Two of these connect a row of two AAA cells in a toy controller. One touches the plus button; the other carries a coil spring, 4.2 mm across, soldered on. Datum: top edge of the box's end wall, at its inner face.

- The plastic wall is 1.5 mm thick, with square top edges. On its inner face lies a recess 7.3 mm wide and 0.9 mm deep, open at the top.
- Cell axis 5.45 mm below the datum. The spring pushes with about 4 N.
- A reversed cell, whose flat end rests on the recess's edges, must not touch.
- A circuit board lies 1.8 mm above the wall.
- Outside, from 1.7 mm beyond the wall, a screw boss stands 1.7 mm off the centre line. From 4.2 mm below the datum down, its wider foot joins the wall and crosses the centre line.
- A lead 1 mm thick is soldered on outside before fitting. Current 80 mA.
- Goes in from above, without screws, and stays.
- 400,000 a year.

A clip over the wall holds itself and brings the current outside in one piece. At 400,000 a year it comes off a progressive die, in 0.3 mm brass, nickel plated so that it stays clean and takes solder.

The inner leg is 7 mm wide and 9.2 mm long, so it reaches past the spring's lower edge at 7.55 mm. At 0.3 mm thick in a 0.9 mm recess it stays 0.6 mm short of a reversed cell. A barb on each edge stands out 0.4 mm and bites about 0.2 mm into the recess's side; its sloping lower edge lets it in, and its square upper edge resists coming out.

Over the wall the metal rises 0.7 mm, which leaves 1.1 mm below the circuit board. Its bends have an inside radius of 0.4 mm; with the bridge drawn flat on the wall, the square top edges would foul them and hold the clip up to 0.4 mm high. So the bridge stands 0.4 mm above the wall: the bends begin level with the edges, and both legs reach their full depth. Outside it narrows to a 2.6 mm tag, which passes the boss, and bends away from the wall 3 mm down. There a 1.1 mm eye takes the lead, clear of the plastic.

The part in FreeCAD (millimetres):

```python
"""Cell contact. A barbed clip that straddles the end wall of the cell box, with a solder tag that stands off it; x points away from the cells."""

import math
import FreeCAD as App
import Part
from FreeCAD import Vector

WALL = 1.5
CONTACT_T, CONTACT_W, CONTACT_BEND, CONTACT_LEGS = 0.3, 7, 0.4, (9.2, 3)
TAG_W, TAG_LENGTH, TAG_SHOULDER, CONTACT_EYE, CONTACT_EYE_END = 2.6, 3.8, 1.6, 1.1, 1.3
BARB = 0.4
BARB_DEPTH = 3
BARB_RAMP = 1.5


def outline(corners, y):
    """A polygon at y through (x, z) or (x, z, corner radius); rounded corners are square."""
    points, edges, ends = [Vector(c[0], y, c[1]) for c in corners], [], []
    for k, (corner, here) in enumerate(zip(corners, points)):
        back = (points[k - 1] - here).normalize()
        ahead = (points[(k + 1) % len(points)] - here).normalize()
        radius = corner[2] if len(corner) > 2 else 0
        start, end = here + back * radius, here + ahead * radius
        ends.append((start, end))
        middle = here + (back + ahead) * (radius * (1 - math.sqrt(0.5)))
        edges.append([Part.Arc(start, middle, end).toShape()] if radius else [])
    for k, (_, start) in enumerate(ends):
        edges[k].append(Part.LineSegment(start, ends[(k + 1) % len(ends)][0]).toShape())
    return Part.Face(Part.Wire([edge for pair in edges for edge in pair]))


(inner, outer), wide = CONTACT_LEGS, CONTACT_BEND + CONTACT_T

# The bridge stands one bend radius above the wall, so that the wall's square edges clear the bends
strip = outline([(-CONTACT_T, -inner), (0, -inner), (0, CONTACT_BEND, CONTACT_BEND), (WALL, CONTACT_BEND, CONTACT_BEND),
                 (WALL, -outer, wide), (WALL + TAG_LENGTH, -outer), (WALL + TAG_LENGTH, CONTACT_T - outer),
                 (WALL + CONTACT_T, CONTACT_T - outer, CONTACT_BEND), (WALL + CONTACT_T, wide, wide), (-CONTACT_T, wide, wide)],
                -CONTACT_W / 2).extrude(Vector(0, CONTACT_W, 0))

half, tip = CONTACT_W / 2, CONTACT_W / 2 + BARB
barbs = Part.Face(Part.makePolygon([
    Vector(-CONTACT_T, half, -BARB_DEPTH - BARB_RAMP),
    Vector(-CONTACT_T, tip, -BARB_DEPTH),
    Vector(-CONTACT_T, -tip, -BARB_DEPTH),
    Vector(-CONTACT_T, -half, -BARB_DEPTH - BARB_RAMP),
    Vector(-CONTACT_T, half, -BARB_DEPTH - BARB_RAMP),
])).extrude(Vector(CONTACT_T, 0, 0))
contact = strip.fuse(barbs).removeSplitter()

bottom = -TAG_SHOULDER - outer
side = CONTACT_W - TAG_W / 2
for y in (TAG_W / 2, -CONTACT_W):
    contact = contact.cut(Part.makeBox(WALL / 2 + TAG_LENGTH, side, outer, Vector(WALL / 2, y, bottom)))
contact = contact.cut(Part.makeCylinder(CONTACT_EYE / 2, outer, Vector(WALL + TAG_LENGTH - CONTACT_EYE_END, 0, bottom)))

result = contact.removeSplitter()
Part.show(result)
```
